The rotor of a vane motor turns at 12,000 rpm, clockwise from behind, in oiled air at 6 bar. Its chamber has a 28 mm bore, 36 mm long, set 1.3 mm off the rotor's axis. Measure rearward from the chamber's front wall.

- Gaps: 0.05 mm in front, 0.03 mm behind, 0.03 to 0.08 mm at the bore.
- Four vanes, 8 x 2.4 x 35.85 mm, slide radially and follow the bore.
- Bearings, 8 mm bore: -10 to -3 and 39 to 46 mm, up to 275 N each. Spacers, 8.02 mm bore, fill the room to the drum.
- Front nut, M8 x 1, 7 mm long: clamps the bearing with about 5 kN and drives the tool, 0.9 N m at stall.
- Governor: 8.02 mm pilot hole from 46 to 48.5 mm, then M6 x 0.75 to 56.5 mm. Starting must tighten it.

Vanes must not wear their guides. 1,000 a year.

Sliding vanes call for hard slots, so I choose nitriding steel 31CrMoV9. It is turned, the slots are sawn, and it is nitrided between the threads, which stay soft. Then it is ground between centres and balanced.

The drum is 25.3 mm: 14 - 1.3 - 12.65 leaves 0.05 mm at the bore. Its length of 35.92 mm leaves the two end gaps.

Slots are 2.5 mm wide, with floors 4.5 mm from the axis. That clears the 8 mm journals by 0.5 mm, so they can be ground whole, and leaves 0.2 mm under a vane pushed fully in. Fully out, 5.35 mm of its 8 mm stays guided.

The front journal stops 0.3 mm inside its bearing, so the nut clamps the ring. The rear one runs 2 mm past its bearing to centre the governor, whose thread is left-hand.

The nut's pull gives 5,000 / 34.2 = 146 MPa in the 6.6 mm thread relief. Bending at the 7.7 mm undercut is 275 x 6.5 / 44.8 = 40 MPa.

CAD program (OpenSCAD, mm):

```openscad
// Rotor.

$fn = 96;

PRESS = 0.004;  // k5 journals; a shoulder backs each ring
CENTRE_D = 2.5;  // 60 degree centres for grinding
CENTRE_L = CENTRE_D / 2 / tan(30);
MOTOR_BEARING = [8, 22, 7, 12.5];  // 608
BODY_D = 41;
NUT_M = 8;
NUT_L = 7;
// the front stud's relief starts just inside its bearing, the rear one's 2 mm past it
RELIEF_W = 1.5;
JOURNAL_SHORT = 0.3;
ROTOR_D = 25.3;
CYLINDER_L = 36;
FRONT_GAP = 0.05;
REAR_GAP = 0.03;
WEB = 3;
// two thirds of a vane stay in its slot
VANES = 4;
SLOT_W = 2.5;
SLOT_ROOT = 4.5;
JOURNAL_D = MOTOR_BEARING[0] + PRESS;
PLATE_L = WEB + MOTOR_BEARING[2];
DRUM_END = CYLINDER_L - REAR_GAP;
JOURNAL_FRONT = JOURNAL_SHORT - PLATE_L;
JOURNAL_REAR = CYLINDER_L + PLATE_L + 2;
ROTOR_FRONT = -PLATE_L - NUT_L;
ROTOR_REAR = JOURNAL_REAR + 8.5;
GOVERNOR_M = 6;

// [diameter, start, end]
ROTOR_RELIEFS = [
    [6.6, JOURNAL_FRONT - RELIEF_W, JOURNAL_FRONT],
    [4.9, JOURNAL_REAR, JOURNAL_REAR + RELIEF_W]
];
ROTOR_UNDERCUTS = [
    [7.7, FRONT_GAP - 1.2, FRONT_GAP],
    [7.7, DRUM_END, DRUM_END + 1.2]
];

// [diameter, z, chamfer]
ROTOR_OUT = [
    [NUT_M, ROTOR_FRONT, 0.7],
    [NUT_M, JOURNAL_FRONT - 1],
    [JOURNAL_D, JOURNAL_FRONT],
    [JOURNAL_D, FRONT_GAP],
    [ROTOR_D, FRONT_GAP],
    [ROTOR_D, DRUM_END],
    [JOURNAL_D, DRUM_END],
    [JOURNAL_D, JOURNAL_REAR, 0.3],
    [GOVERNOR_M, JOURNAL_REAR],
    [GOVERNOR_M, ROTOR_REAR, 0.5]
];
ROTOR_IN = [
    [CENTRE_D, ROTOR_REAR],
    [0, ROTOR_REAR - CENTRE_L],
    [0, ROTOR_FRONT + CENTRE_L],
    [CENTRE_D, ROTOR_FRONT]
];

function toward(a, b, distance) = a + (b - a) * distance / norm(b - a);

// The [radius, z] corners of an outline, with its chamfers cut.
function chamfered(outline) =
    let (n = len(outline), corners = [for (p = outline) [p[0] / 2, p[1]]])
    [
        for (i = [0 : n - 1])
            for (side = len(outline[i]) > 2 ? [n - 1, 1] : [0])
                side == 0
                    ? corners[i]
                    : toward(corners[i], corners[(i + side) % n], outline[i][2])
    ];

// Half section of a groove, open outward from the diameter root.
module groove(root, start, end, open_to = BODY_D + 1) {
    polygon([
        [root / 2, start], [open_to / 2, start],
        [open_to / 2, end], [root / 2, end]
    ]);
}

// Straight cuts that open outward from the radius root.
module notches(count, root, width, start, length) {
    for (i = [0 : count - 1])
        rotate([0, 0, i * 360 / count])
            translate([root, -width / 2, start])
                cube([BODY_D, width, length]);
}

difference() {
    rotate_extrude()
        difference() {
            polygon(chamfered(concat(ROTOR_OUT, ROTOR_IN)));
            for (g = concat(ROTOR_RELIEFS, ROTOR_UNDERCUTS))
                groove(g[0], g[1], g[2]);
        }
    notches(VANES, SLOT_ROOT, SLOT_W, 0, CYLINDER_L);
}
```
